Behind a 42 mm square motor sits a controller board that needs a housing and a heat sink, 1,500 a year, for dry indoor use. M3 studs leave the motor's rear on a 31 mm square and must take nuts tightened with ordinary tools. The board is a cross 37 mm over its arms, each 23.6 mm wide, and 1.6 mm thick, with its back 8.1 mm from the motor. Its sockets face three sides. A driver chip heats a 7 x 10 mm patch of the back, 7 mm sideways and 3.5 mm up from the centre; a 1 mm soft pad goes between. A potentiometer, 11.35 x 9.5 mm and 10 mm high, stands on the back with its shaft 7 mm to the other side, and has an M7 bush 5 mm long with a nut 9 mm across flats. The housing may reach 40 mm behind the motor and be as wide as the motor.

One block of 6061 serves as housing and heat sink, so the heat crosses no joint after the pad. It is milled from 42 mm square bar, 30 mm long.

The first 12 mm is a hollow body. Its cavity is a cross that leaves solid corners for the studs, and windows in three sides let the plugs in. The board screws to two bosses. A raised pad seat stops 0.8 mm short of the board, which squeezes the 1 mm pad by a fifth.

Behind the body the corners are cut away, leaving a cross with 20 mm arms, so a spanner reaches all four nuts. Each arm's end has six gaps, 1.5 mm wide and 6 mm deep. A 20 mm slitting saw cuts them, and they run out in its curve.

The potentiometer sits in a pocket against a 2 mm wall. Its nut goes on from outside in a 14 mm well. Shallow panels are milled round two of the windows.

The model, in FreeCAD:

```python
"""Controller case."""

import math
import FreeCAD as App
import Part
from FreeCAD import Vector

CORE = {2: 1.6, 2.5: 2.05, 3: 2.5, 4: 3.3}
CLEAR = {2: 2.2, 2.5: 2.9, 3: 3.4, 4: 4.5}
SIDES = (-1, 1)
WIDTH = 42
CORNER = 4
MOTOR_PITCH = 31
MOTOR_HOLES = [(a * MOTOR_PITCH / 2, b * MOTOR_PITCH / 2) for b in SIDES for a in SIDES]
CASE_L = 30
BODY_L = 12
TIP_R = 2
FIN_SPAN, FIN_PITCH, FIN_GAP, FIN_COUNT, CUTOUT_R = 20, 3, 1.5, 7, 5.5
FIN_DEPTH, SAW_D = 6, 20  # the gaps run out in the saw's curve
SAW_X, SAW_Y = BODY_L + math.sqrt(FIN_DEPTH * (SAW_D - FIN_DEPTH)), WIDTH / 2 - FIN_DEPTH + SAW_D / 2
FIN_GAPS = [FIN_PITCH * (i - FIN_COUNT / 2 + 1) for i in range(FIN_COUNT - 1)]
PANEL_L, PANEL_W, PANEL_DEPTH, PANEL_R = 7.5, 28, 0.4, 1.6
ROOM_W, ROOM_ARM, ROOM_DEPTH, ROOM_R, PILLAR_R = 38, 24.6, 10.5, 2.2, 3.2
BOARD_X = 6.5
BOARD_T = 1.6
BOARD_SCREWS, BOSS_R, BOSS_THREAD, BOSS_DRILLED = [(-8, 15.3), (8, -15.3)], 3, 4.2, 5
DRIVER_AT = (7, 3.5)
PAD_SIZE = (7, 10)
PAD_GAP = 0.8
SENSOR_SOCKET_Z = -6.5
WINDOW_DEPTH = 6.8
WINDOWS = [((-ROOM_W / 2, 0), (7.5, 23)), ((0, ROOM_W / 2), (11, 7.5)), ((ROOM_W / 2, SENSOR_SOCKET_Z), (7.5, 9))]
POT_Y = -7
POT_H = 10
POT_POCKET = (15, 13)
POT_HOLE = 7.2
POT_WALL = 2
POT_WELL = 14
POT_X = BOARD_X + BOARD_T + POT_H
POT_NUT_X = POT_X + POT_WALL
X_AXIS, Z_AXIS = Vector(1, 0, 0), Vector(0, 0, 1)


def block(x, at, length, size):
    """A box ahead of x, centred on at; at and size are in y and z."""
    return Part.makeBox(length, size[0], size[1], Vector(x, at[0] - size[0] / 2, at[1] - size[1] / 2))


def rounded(box, axis, radius):
    """The box with its edges along the axis rounded."""
    edges = [e for e in box.Edges if abs(e.tangentAt(e.FirstParameter).dot(axis)) > 0.99]
    return box.makeFillet(radius, edges)


def holes(x, points, diameter, depth):
    """Cylinders ahead of x, at points in y and z."""
    return [Part.makeCylinder(diameter / 2, depth, Vector(x, y, z), X_AXIS) for y, z in points]


def motor_outline():
    w, c = WIDTH / 2, WIDTH / 2 - CORNER
    points = [(w, -c), (w, c), (c, w), (-c, w), (-w, c), (-w, -c), (-c, -w), (c, -w), (w, -c)]
    return Part.Face(Part.makePolygon([Vector(0, y, z) for y, z in points]))


def rounded_outline(corners):
    """A face at x = 0 from square corners, each given as y, z and radius."""
    points = [Vector(0, y, z) for y, z, r in corners]
    arcs = []
    for i, p in enumerate(points):
        r = corners[i][2]
        u = (points[i - 1] - p).normalize()
        v = (points[(i + 1) % len(points)] - p).normalize()
        arcs.append((p + u * r, p + (u + v) * (r * (1 - math.sqrt(0.5))), p + v * r))
    edges = []
    for i, arc in enumerate(arcs):
        edges.append(Part.Arc(*arc).toShape())
        edges.append(Part.LineSegment(arc[2], arcs[(i + 1) % len(arcs)][0]).toShape())
    return Part.Face(Part.Wire(edges))


def room_outline():
    """The case's cavity, clear of the four stud pillars."""
    w, a = ROOM_W / 2, ROOM_ARM / 2
    half = [(w, -a, ROOM_R), (w, a, ROOM_R), (a, a, PILLAR_R),
            (a, w, ROOM_R), (-a, w, ROOM_R), (-a, a, PILLAR_R)]
    return rounded_outline(half + [(-y, -z, r) for y, z, r in half])


def under_board():
    """The room for the leads, round the two screw bosses."""
    w, a = ROOM_W / 2, ROOM_ARM / 2
    boss = BOARD_SCREWS[0][0] + BOSS_R
    half = [(w, -a, ROOM_R), (w, a, ROOM_R), (a, a, PILLAR_R),
            (a, w, ROOM_R), (boss, w, ROOM_R), (boss, a, BOSS_R)]
    return rounded_outline(half + [(-y, -z, r) for y, z, r in half])


def fin_gaps():
    r = SAW_D / 2
    top, bottom = Vector(SAW_X, SAW_Y + r, 0), Vector(SAW_X, SAW_Y - r, 0)
    run = Vector(CASE_L, 0, 0)
    profile = Part.Face(Part.Wire([
        Part.Arc(top, Vector(SAW_X - r, SAW_Y, 0), bottom).toShape(),
        Part.LineSegment(bottom, bottom + run).toShape(),
        Part.LineSegment(bottom + run, top + run).toShape(),
        Part.LineSegment(top + run, top).toShape(),
    ]))
    gap = profile.extrude(Vector(0, 0, FIN_GAP))
    return [gap.translated(Vector(0, 0, z - FIN_GAP / 2)) for z in FIN_GAPS]


seat = BOARD_X + BOARD_T

case = motor_outline().extrude(Vector(CASE_L, 0, 0))
cutout_at = (FIN_SPAN + WIDTH) / 2
case = case.cut([rounded(block(BODY_L, (a * cutout_at, b * cutout_at), CASE_L, (WIDTH, WIDTH)), X_AXIS, CUTOUT_R)
                 for a in SIDES for b in SIDES])
tip_edges = []
for e in case.Edges:
    c = e.CenterOfMass
    if abs(c.x - CASE_L) < 0.01 and abs(max(abs(c.y), abs(c.z)) - WIDTH / 2) < 0.01:
        tip_edges.append(e)
case = case.makeFillet(TIP_R, tip_edges)
case = case.cut([gap.rotated(Vector(), X_AXIS, 90 * i) for i in range(4) for gap in fin_gaps()])

case = case.cut(room_outline().extrude(Vector(seat, 0, 0)))
case = case.cut(under_board().extrude(Vector(ROOM_DEPTH, 0, 0)))
case = case.cut(rounded(block(0, (POT_Y + 1.5, 0), POT_X, POT_POCKET), X_AXIS, ROOM_R))
case = case.fuse(block(seat + PAD_GAP, DRIVER_AT, ROOM_DEPTH - seat - PAD_GAP, PAD_SIZE)).removeSplitter()
case = case.cut([block(0, at, WINDOW_DEPTH, size) for at, size in WINDOWS])

panel = Part.makeBox(2 * PANEL_L, PANEL_W, PANEL_DEPTH, Vector(-PANEL_L, -PANEL_W / 2, WIDTH / 2 - PANEL_DEPTH))
panel = rounded(panel, Z_AXIS, PANEL_R)
case = case.cut([panel, panel.rotated(Vector(), X_AXIS, 90)])

for drilled in (holes(0, MOTOR_HOLES, CLEAR[3], BODY_L), holes(0, [(POT_Y, 0)], POT_HOLE, CASE_L),
                holes(POT_NUT_X, [(POT_Y, 0)], POT_WELL, CASE_L),
                holes(seat, BOARD_SCREWS, 2, BOSS_THREAD), holes(seat, BOARD_SCREWS, CORE[2], BOSS_DRILLED)):
    case = case.cut(drilled)

result = case.removeSplitter()
Part.show(result)
```
